Four blocks, 480 a year, fasten the ABS drum of a serving robot to its chassis plate. Each is fixed to the drum's inside, 257.5 mm in radius, and stands on the plate, where an M4 × 12 screw comes up through a 1 mm washer and 4 mm of plate at a radius of 245 mm; the drum comes off for service, so the thread must last. While the drum is lowered, the blocks pass a deck of 233 mm radius. If someone lifts the 38 kg robot by its drum, each block takes 93 N.

Cement joins like to like, so the block is ABS, printed, with its back curved to the drum's inside less 0.1 mm for the cement.

Its bonded face is 32 mm wide and 30 mm high. 93 N over those 960 mm² is 0.10 MPa in shear. The screw pulls 12.5 mm inside the joint, which adds up to 93 × 12.5 / (32 × 30² / 6) = 0.24 MPa of tension at its upper edge. Both leave the joint ample reserve for knocks.

The thread is a brass M4 insert, 6 mm long, since threads in printed ABS would wear out in service. Its hole is 5.6 mm across: the usual M4 insert is about 6 mm over its knurl and is set hot, so that the knurl sinks 0.2 mm into the ABS all round. A 5 mm hole would be too narrow, with 0.5 mm all round to melt away. The hole is 8 mm deep: the screw enters by 12 - 1 - 4 = 7 mm and must not touch bottom.

The inner face lies 235.5 mm from the drum's axis and so passes the deck with 2.5 mm to spare. Its corners are rounded to 4 mm.

CAD program (FreeCAD, mm):

```python
"""Skin block. Bonded into the drum, with a threaded insert.

The origin is on the screw's axis, 245 mm from the drum's axis, at the plate's top; y points outward, z up.
"""

import FreeCAD as App
import Part
from FreeCAD import Vector

DRUM_R = 262.5
WHITE_WALL = 5
GLUE = 0.1
BLOCK = (32, 22, 30)
BLOCK_R = 245
INSERT = (5.6, 6)  # the hole's diameter, for a knurl of about 6, and the insert's length
DRUM_IN = DRUM_R - WHITE_WALL

block = Part.makeBox(*BLOCK, Vector(-BLOCK[0] / 2, DRUM_IN - BLOCK_R - BLOCK[1], 0))
inner_corners = [
    e for e in block.Edges
    if abs(e.CenterOfMass.z - BLOCK[2] / 2) < 1e-6 and e.CenterOfMass.y < 0
]
block = block.makeFillet(4, inner_corners)
block = block.common(Part.makeCylinder(DRUM_IN - GLUE, BLOCK[2], Vector(0, -BLOCK_R, 0)))
block = block.cut(Part.makeCylinder(INSERT[0] / 2, INSERT[1] + 2))

result = block
Part.show(result)
```
